In a push-together toy car, this piece ties a lower spine to the beam above it and keeps a cross beam from turning on its single fixing. Measured from the piece's centre, the upper beam's underside lies 5 mm up, with an 8.0 mm hole, 10 mm deep, straight above; another part already fills the top 4.8 mm of that hole. The spine's end face stands 5 mm ahead and carries a central plug, 8.1 mm across and 4.8 mm long, the cross beam's flat side lies 5 mm behind, and children press the joints with up to 50 N, lift the 90 g car by any part and rebuild it 100 times, so we need 30,000 a year that also offer the kit's 8.0 mm holes on a 10 mm grid.

Two joints at right angles meet here, so I make a 30 x 10 x 10 mm bar of three cells and turn the middle hole to face the spine. A peg stands directly over it. At 4.8 mm long it leaves 0.4 mm to the part that enters the same hole from above. The peg is a tube with a 5.8 mm bore and three lobes, 8.1 mm over them, which bend in the hole and spring back after each rebuild. The 30 mm flank lies along the cross beam and stops it turning.

The end cells have upright 8.0 mm holes and a further hole in each end face, so other kit parts can join on. The bar is injection moulded in ABS and parted at half height. Pockets 3.4 mm deep core it between the cells, which thins its side walls to about 1 mm. Slide pins form the end holes, and two that meet form the middle one, so it widens from its waist to both mouths.

The model, in build123d:

```python
"""Three-hole rod."""

"""A rod along x with a hole along "z" or "y" in each cell, cored from both z faces; its ends have holes or pegs, its middle may have a peg on top."""

from math import radians, tan
from build123d import *

DRAFT = 0.5
LEAN = tan(radians(DRAFT))
VEE_BASE = 0.4                                      # half the width of a V rib or crease
GRID = 10                                           # hole pitch, and the side of a rod
HOLE = 8                                            # at its waist
HOLE_LEAN = tan(radians(2 * DRAFT))                 # a hole flares faster than a peg, so it grips the peg's springy end
MOUTH_D, MOUTH_DEPTH = 8.6, 0.8                     # counterbore that takes a peg's flange
PEG_GRIP, PEG_RELIEF = 0.1, 0.14                    # interference over the lobes and play between them, at the hole's waist
LOBE_COUNT, LOBE_R = 3, 3.2
PEG_BORE, PEG_LENGTH, PEG_LEAD = 5.8, 4.8, 0.8      # two short pegs can share a hole
ROD_WALL, ROD_EDGE = 1, 0.3
CREASE_ANGLE, CREASE_DEPTH = 125, 0.15              # two creases in an end cell's hole, measured from the rod's end
POCKET_R, CROSS_RING_R = 0.4, 5.25
POCKET_DEPTH, CROSS_POCKET_DEPTH = 4, 3.4
LONG_PEG = 6.8                                      # the kit's long peg, which an end hole takes whole
END_HOLE, END_HOLE_DEPTH = HOLE + 0.06, LONG_PEG + 0.2      # drafted like a peg, as its mouth grips; a little easier, as that frame is thin
END_HOLE_LEAD, END_BORE = 0.2, PEG_BORE - 0.1       # lead-in at an end hole's mouth; the bore is for rods with end pegs, and this one has none
BOTTOM = (Align.CENTER, Align.CENTER, Align.MIN)


def corner(sketch, point):
    """The sketch's vertex nearest to a point."""
    return sketch.vertices().sort_by_distance(point)[0]


def vee(crest, way):
    """V-shaped rib or groove along z whose crest runs through these (x, z); way is 1 if it points to +x, -1 if to -x."""
    with BuildPart() as rib:
        for x, z in crest:
            with BuildSketch(Plane.XY.offset(z)):
                with Locations((x - way * VEE_BASE, 0)):
                    RegularPolygon(VEE_BASE, 4)
        loft(ruled=True)
    return rib.part


def peg(plane, length=PEG_LENGTH, sunk=0, lobes=LOBE_COUNT, grip=PEG_GRIP):
    """The kit's hollow peg, standing on the plane and rooted sunk below it; one lobe points along the plane's -x."""
    crest, body, below, above = (HOLE + grip) / 2, (HOLE - PEG_RELIEF) / 2, (GRID / 2 + sunk) * LEAN, GRID / 2 * LEAN
    tip = (crest + 2 * below, length)
    with BuildPart() as post:
        with Locations((0, 0, -sunk)):
            Cone(body + below, body - above, GRID + sunk, align=BOTTOM)
            with PolarLocations(crest - LOBE_R, lobes, start_angle=180):
                Cone(LOBE_R + below, LOBE_R - above, GRID + sunk, rotation=(0, 0, 180), align=BOTTOM)
        # Bore and rounded tip
        with BuildSketch(Plane.XZ) as section:
            Polygon((PEG_BORE / 2, -sunk), (tip[0], -sunk), tip, (PEG_BORE / 2 + (length + sunk) * LEAN, length), align=None)
            fillet(corner(section, tip), PEG_LEAD)
        revolve(axis=Axis.Z, mode=Mode.INTERSECT)
    return plane * post.part


def end_hole(plane):
    """The kit's hole with a lead-in, sunk into a rod's end face, which lies in the plane."""
    mouth, floor = [END_HOLE / 2 + (GRID / 2 - depth) * LEAN for depth in (0, END_HOLE_DEPTH)]
    with BuildPart() as hole:
        with BuildSketch(Plane.XZ):
            Polygon((0, -END_HOLE_DEPTH), (floor, -END_HOLE_DEPTH), (mouth, -END_HOLE_LEAD), (mouth + END_HOLE_LEAD, 0), (0, 0), align=None)
        revolve(axis=Axis.Z)
    return plane * hole.part


def kit_hole(counterbored):
    """The kit's hole along z through one cell, drafted from its waist to both mouths."""
    with BuildPart() as hole:
        Cone(HOLE / 2, HOLE / 2 + GRID * HOLE_LEAN, GRID, align=BOTTOM)
        if counterbored:
            with Locations((0, 0, GRID / 2 - MOUTH_DEPTH)):
                Cone(MOUTH_D / 2, MOUTH_D / 2 + 2 * GRID * LEAN, GRID / 2, align=BOTTOM)
        mirror(about=Plane.XY)
    return hole.part


def rod_pocket(left, right):
    """The coring between two cells of a rod: it passes round each hole that runs along z."""
    depth = POCKET_DEPTH if left == right else CROSS_POCKET_DEPTH
    levels = []
    for z in (0, depth):
        inset = 2 * z * LEAN
        with BuildSketch(Plane.XY.offset(z)) as outline:
            Rectangle(GRID - 2 * inset, GRID - 2 * (ROD_WALL + inset))
            with Locations([(x, 0) for x, way in ((-GRID / 2, left), (GRID / 2, right)) if way == "z"]):
                Circle(GRID / 2 + inset, mode=Mode.SUBTRACT)
            fillet(outline.vertices(), POCKET_R)
        levels.append(outline.sketch.faces().sort_by(Axis.Y))
    with BuildPart() as pocket:
        for mouth, floor in zip(*levels):
            loft([mouth, floor], ruled=True)
    return pocket.part


holes = "zyz"
end_pegs = False
top_peg = True

length = GRID * len(holes)
cells = [(GRID * (k - (len(holes) - 1) / 2), way) for k, way in enumerate(holes)]
crease = vee([(HOLE / 2 + CREASE_DEPTH + abs(z) * HOLE_LEAN, z) for z in (-GRID, 0, GRID)], 1)
with BuildPart() as coring:
    for (x0, way0), (x1, way1) in zip(cells, cells[1:]):
        with Locations(((x0 + x1) / 2, 0, -GRID / 2)):
            add(rod_pocket(way0, way1))
    for x in [x for x, way in cells if way == "y"]:
        with Locations((x, 0, 0)):
            Cylinder(CROSS_RING_R, GRID, rotation=(90, 0, 0), mode=Mode.SUBTRACT)
    mirror(about=Plane.XY)
    if top_peg:
        Cone(GRID / 2 - ROD_EDGE, GRID / 2 - ROD_EDGE - 4 * GRID * LEAN, GRID, align=BOTTOM, mode=Mode.SUBTRACT)
with BuildPart() as bar:
    with BuildSketch():
        RectangleRounded(length, GRID, ROD_EDGE)
    extrude(amount=GRID / 2, taper=DRAFT)
    mirror(about=Plane.XY)
    add(coring.part, mode=Mode.SUBTRACT)
    for x, way in cells:
        with Locations(Location((x, 0, 0), (0 if way == "z" else 90, 0, 0))):
            add(kit_hole(counterbored=way == "y" if end_pegs else abs(x) < length / 2 - GRID), mode=Mode.SUBTRACT)
    if top_peg:
        add(peg(Plane.XY.offset(GRID / 2)))
    for s in (-1, 1):
        end = Plane((s * length / 2, 0, 0), x_dir=(0, 1, 0), z_dir=(s, 0, 0))
        if end_pegs:
            add(peg(end, sunk=ROD_EDGE))
            with BuildSketch(end):
                Circle(END_BORE / 2)
            extrude(amount=-GRID / 2, mode=Mode.SUBTRACT)
        else:
            add([Location((s * (length - GRID) / 2, 0), 90 - s * 90 + turn) * crease for turn in (-CREASE_ANGLE, CREASE_ANGLE)], mode=Mode.SUBTRACT)
            add(end_hole(end), mode=Mode.SUBTRACT)

result = bar.part
```
